In a pallet lift, two upright cheeks run on rollers and carry the hooks. I need the cross piece between them, which an air cylinder pulls up.

The cheeks' inner faces are 303 mm apart. The cylinder's rod comes down through the middle of your part and ends in a spherical eye, 50 mm across and 25 mm thick, 44 mm below the part's underside. The eye's shank is up to 34 mm round. The eye lies across the lift, parallel to your part's length, and must pass through at assembly. Two 8 mm lugs for its pin weld to the underside, their inner faces 36 mm apart.

If the lift jams, the rod pulls up with 4.4 kN, and the tails of two hooks press up on the underside with 1.6 kN each, 68 mm either side of the middle. The cheeks hold down the sum. Wet surroundings, 24 a year.

A flat bar does all of it: ends for the cheeks, an underside for the lugs, and a stop for the hooks' tails. It is cut by laser from 25 mm S235 plate, 303 × 70 mm, together with its window, so no machining follows.

The window is 56 × 36 mm with 6 mm corners. That passes the eye with 3 mm at each edge and the shank with 1 mm. The lugs sit right beside it, and the 70 mm width leaves a 9 mm ledge outside each for its weld.

The window is also the weak section, 34 mm of width in all. Each cheek holds 3.8 kN, so the moment there is 3.8 × 151.5 − 1.6 × 68 = 467 N m. With a section modulus of 3.5 cm³ that makes 132 MPa, before counting the lugs that stiffen it. Yield is 225 MPa at this thickness.

CAD program (build123d, mm):

```python
"""Slide bar."""

from build123d import *

EYE_WAY = (56, 36)
CHEEK_T, CHEEK_Y = 15, 159
SLIDE_BAR = (70, 25)


def block(xs, ys, zs, radius=0, mode=Mode.ADD):
    """A block between the given limits, its upright edges rounded."""
    with BuildSketch(Plane.XY.offset(min(zs))) as sketch:
        with Locations((sum(xs) / 2, sum(ys) / 2)):
            Rectangle(abs(xs[1] - xs[0]), abs(ys[1] - ys[0]))
        if radius:
            fillet(sketch.vertices(), radius)
    extrude(sketch.sketch, abs(zs[1] - zs[0]), mode=mode)


def span(size, middle=0):
    return middle - size / 2, middle + size / 2


with BuildPart() as bar:
    Box(2 * CHEEK_Y - CHEEK_T, *SLIDE_BAR)
    block(span(EYE_WAY[0]), span(EYE_WAY[1]), span(SLIDE_BAR[1]), 6, Mode.SUBTRACT)

result = bar.part
```
